Fifteen hand knobs clamp the clear panels of each fume hood, which makes 30,000 a year. Please design the knob; the bolt in it is a standard M6 × 25 hexagon bolt, with a head 10 mm across flats and 4 mm high.

Datum is the panel's outer face. The panel is 8 mm acrylic with an 8 mm hole, so the bolt may sit 1 mm off the hole's centre. Behind it the bolt meets one of two things: a nut on steel sheet, whose far end is at most 13.5 mm in, or a tapped hole that ends 23 mm in. It must fill the nut and must not bottom in the hole.

The lowest knobs have their axis 14 mm above the bench and still have to turn. Fingers apply up to 1 N m. Acrylic cracks under concentrated pressure, so spread the clamping force.

A knob that slips on its bolt is useless, so PA6-GF30 is moulded round the hexagon head. The head sits 6 mm above the seating face, which leaves 19 mm of thread outside: past the 13.5 mm nut, and 4 mm short of the end of the tapped hole.

The diameter is 25 mm, which clears the bench by 1.5 mm at the lowest knobs. Twelve shallow flutes give the fingers hold.

The underside is cored 10 mm deep between hub and rim, so the walls stay at about 4 mm or less and sink less. Hub and rim both bear on the panel. The hub is 13 mm across and still covers the 8 mm hole when the bolt is 1 mm off centre. At 1 N m a plain bolt head would clamp with about 1 / (0.2 × 0.006) = 830 N. The knob rubs on the panel at a mean radius of about 9 mm, so with friction of 0.15 in the thread and 0.2 on the panel it clamps with about 1 / (0.0006 + 0.2 × 0.009) = 420 N. Over 230 mm² of contact that is 1.8 MPa on the acrylic, and 3.6 MPa even at 830 N.

The part in FreeCAD (millimetres):

```python
"""Knob. Moulded over the head of a hexagon bolt."""

import math

import FreeCAD as App
import Part
from FreeCAD import Vector

WALL = 3
KNOB_D, KNOB_H, STUD_SUNK = 25, 13, 6
ORIGIN, AXIS = Vector(0, 0, 0), Vector(0, 0, 1)


def make_knob_stud():
    corner = 10 / 2 / math.cos(math.pi / 6)
    points = [
        Vector(corner * math.cos(math.radians(a)), corner * math.sin(math.radians(a)), 0)
        for a in range(0, 360, 60)
    ]
    head = Part.Face(Part.makePolygon(points + points[:1])).extrude(Vector(0, 0, 4))
    return head.fuse(Part.makeCylinder(3, 25, Vector(0, 0, -25)))


knob = Part.makeCone(KNOB_D / 2, KNOB_D / 2 - 0.4, KNOB_H)
knob = knob.makeFillet(3, [e for e in knob.Edges if e.CenterOfMass.z > KNOB_H - 0.01])
knob = knob.rotated(ORIGIN, AXIS, 15)  # the seam falls in a flute

flute = Part.makeCone(2.8, 3.2, KNOB_H, Vector(KNOB_D / 2 + 2.4, 0, 0))
knob = knob.cut([flute.rotated(ORIGIN, AXIS, 15 + 30 * i) for i in range(12)])

# cored from below
core = Part.makePolygon([
    Vector(6.5, 0, 0),
    Vector(KNOB_D / 2 - 2.2, 0, 0),
    Vector(KNOB_D / 2 - 2.7, 0, KNOB_H - WALL),
    Vector(7.6, 0, KNOB_H - WALL),
    Vector(6.5, 0, 0),
])
knob = knob.cut(Part.Face(core).revolve(ORIGIN, AXIS, 360))

knob = knob.cut(make_knob_stud().translated(Vector(0, 0, STUD_SUNK)))

result = knob
Part.show(result)
```
